This sleeve houses the spool of an air valve, separates its air spaces and forms its vent seat. The datum is the floor of its 32 mm bore, with outward positive.

A cap closes the bore from +45.2 mm. Inward, an M28 × 1.5 thread 11 mm long leads to the pressure chamber. Cross holes enter the bore at +42.5 (control air), +31.5 (breather) and +21 mm (exhaust). O-rings have 2 mm cord.

The spool has a 25 mm piston, whose back is at +34.5 mm at rest, and an 8 mm stem. It moves 3 mm inward and must not hit the sleeve. Its spring is 16 mm across and seats at +18.5 mm. A rubber-faced poppet, 23 mm across, closes on the sleeve at −10 mm.

Oiled air at up to 6.9 bar pushes the sleeve outward with 555 N. It must unscrew for service. We build 300 a year.

Four air spaces lie along one axis, so I turn the sleeve from brass bar and put an O-ring between each pair, at +37, +26.5 and +3 mm. Grooves round the outside collect the air, so the sleeve may stop at any angle when it is screwed in.

The M28 thread pulls its shoulder onto the bore's floor and takes the 555 N. A slot 4 mm wide across the outer end takes the driver.

Inside, the 25 mm bore ends at +29 mm. The piston's back comes to +31.5 mm, so it stays 2.5 mm clear. The spring has a 17 mm room, and the stem runs in an 8 mm long guide beyond it.

The vent seat is a narrow lip, 19 mm inside and 21 mm outside, which presses into the rubber. Exhaust air leaves behind it through four 4 mm holes.

CAD program (FreeCAD, mm):

```python
"""Valve cartridge. Screwed tight against its shoulder by the slot in its neck; the lip at its inner end is the vent seat.

Its three seals part control air, the breather behind the pilot piston, the throttled exhaust and the pressure chamber.
Z runs inward from the sleeve's outer end, which lies at +45 mm from the bore's floor."""

import FreeCAD as App
import Part
from FreeCAD import Vector

PX = Vector(1, 0, 0)
NX = Vector(-1, 0, 0)
PY = Vector(0, 1, 0)
NY = Vector(0, -1, 0)
PZ = Vector(0, 0, 1)
SLIP = 0.05
END_PLAY = 0.2
EDGE, LEAD_IN = 0.5, 1  # chamfers
M28_FINE_D, M28_FINE_PITCH = 28, 1.5
GROOVE = {1.5: (1.2, 2.1), 2: (1.65, 2.7), 2.5: (2.05, 3.3)}  # O-ring cord: depth, width; at rest, squeezed 18%
BYPASS_DEPTH, BYPASS_RAMP = 0.5, 1.2  # the piston's bore is widened at its mouth, where the piston's seal has to pass the driver's slot
VALVE_D = 32
VALVE_DEPTH = 56
VALVE_CORD = 2
VALVE_CLIP_T, VALVE_CLIP_MARGIN = 1.2, 2.6  # DIN 472
CAP_AT = VALVE_CLIP_MARGIN + VALVE_CLIP_T
CAP_L = 7
CARTRIDGE_AT = CAP_AT + CAP_L + END_PLAY
CARTRIDGE_SHOULDER, CARTRIDGE_L, CARTRIDGE_RELIEF = VALVE_DEPTH - CARTRIDGE_AT, 55, 2.5
NECK_D, NECK_L, PILOT_SLOT_W, CARTRIDGE_SEALS = 29, 5, 4, (8, 18.5, 42)
BREATHER_GROOVE, BREATHER_PORT, BREATHER_PORT_D = (11, 16), 15, 1.5
VENT_GROOVE, VENT_GROOVE_D, VENT_PORT, VENT_PORT_D = (21.5, 39), 26, 36.8, 4
SEAT_D, SEAT_LIP_D, SEAT_LIP_L, STEM_GUIDE_END = 19, 21, 1, 34.5
PILOT_D = 25
PILOT_HEAD = (3, 10.5)
SPOOL_STEM_D = 8
SPRING_ROOM_D = 17
VALVE_SPRING_FITTED = 16
PILOT_FLOOR, SPRING_FLOOR = BREATHER_GROOVE[1], PILOT_HEAD[1] + VALVE_SPRING_FITTED  # the pilot piston never reaches its floor


def radial(outer_d, z, d, depth, ways=(PX, NX, PY, NY)):
    """Cross holes into a round piece."""
    return [Part.makeCylinder(d / 2, depth + 1, Vector(0, 0, z) - w * (outer_d / 2 + 1), w) for w in ways]


CARTRIDGE_HOLES = radial(NECK_D, BREATHER_PORT, BREATHER_PORT_D, 3) + radial(VENT_GROOVE_D, VENT_PORT, VENT_PORT_D, 5.5)


def revolved(points):
    """A half section of (radius, height) points, turned about the Z axis."""
    wire = Part.makePolygon([Vector(r, 0, z) for r, z in points + points[:1]])
    return Part.Face(wire).revolve(Vector(0, 0, 0), PZ, 360)


def groove(d0, d1, z0, z1):
    """A ring-shaped cut between two diameters."""
    outer = Part.makeCylinder(d1 / 2, z1 - z0, Vector(0, 0, z0))
    return outer.cut(Part.makeCylinder(d0 / 2, z1 - z0, Vector(0, 0, z0)))


def seal_groove(d, cord, z, table=GROOVE):
    """An O-ring's groove in a piece that seals in a bore of d."""
    depth, width = table[cord]
    return groove(d - 2 * depth, d + 1, z - width / 2, z + width / 2)


d, thread_end = VALVE_D - SLIP, CARTRIDGE_L - SEAT_LIP_L
relief_d = round(M28_FINE_D - 1.5 * M28_FINE_PITCH, 1)
relief_end = CARTRIDGE_SHOULDER + CARTRIDGE_RELIEF
wide = PILOT_D / 2 + BYPASS_DEPTH
bypass_end = PILOT_HEAD[0] + END_PLAY

outside = [
    (NECK_D / 2, 0),
    (NECK_D / 2, NECK_L),
    (d / 2 - EDGE, NECK_L),
    (d / 2, NECK_L + EDGE),
    (d / 2, CARTRIDGE_SHOULDER - EDGE),
    (d / 2 - EDGE, CARTRIDGE_SHOULDER),
    (relief_d / 2, CARTRIDGE_SHOULDER),
    (relief_d / 2, relief_end),
    (M28_FINE_D / 2, relief_end),
    (M28_FINE_D / 2, thread_end - LEAD_IN),
    (M28_FINE_D / 2 - LEAD_IN, thread_end),
    (SEAT_LIP_D / 2, thread_end),
    (SEAT_LIP_D / 2, CARTRIDGE_L - EDGE / 2),
    (SEAT_LIP_D / 2 - EDGE / 2, CARTRIDGE_L),
]
inside = [
    (SEAT_D / 2 + EDGE / 2, CARTRIDGE_L),
    (SEAT_D / 2, CARTRIDGE_L - EDGE / 2),
    (SEAT_D / 2, STEM_GUIDE_END),
    (SPOOL_STEM_D / 2, STEM_GUIDE_END),
    (SPOOL_STEM_D / 2, SPRING_FLOOR + EDGE),
    (SPOOL_STEM_D / 2 + EDGE, SPRING_FLOOR),
    (SPRING_ROOM_D / 2, SPRING_FLOOR),
    (SPRING_ROOM_D / 2, PILOT_FLOOR),
    (PILOT_D / 2, PILOT_FLOOR),
    (PILOT_D / 2, bypass_end + BYPASS_RAMP),
    (wide, bypass_end),
    (wide, 0),
]
cartridge = revolved(outside + inside)

cartridge = cartridge.cut(groove(NECK_D, VALVE_D, *BREATHER_GROOVE))
cartridge = cartridge.cut(groove(VENT_GROOVE_D, VALVE_D, *VENT_GROOVE))
cartridge = cartridge.cut(Part.makeBox(VALVE_D, PILOT_SLOT_W, PILOT_HEAD[0], Vector(-VALVE_D / 2, -PILOT_SLOT_W / 2, 0)))
for z in CARTRIDGE_SEALS:
    cartridge = cartridge.cut(seal_groove(VALVE_D, VALVE_CORD, z))
for hole in CARTRIDGE_HOLES:
    cartridge = cartridge.cut(hole)

result = cartridge.removeSplitter()
Part.show(result)
```
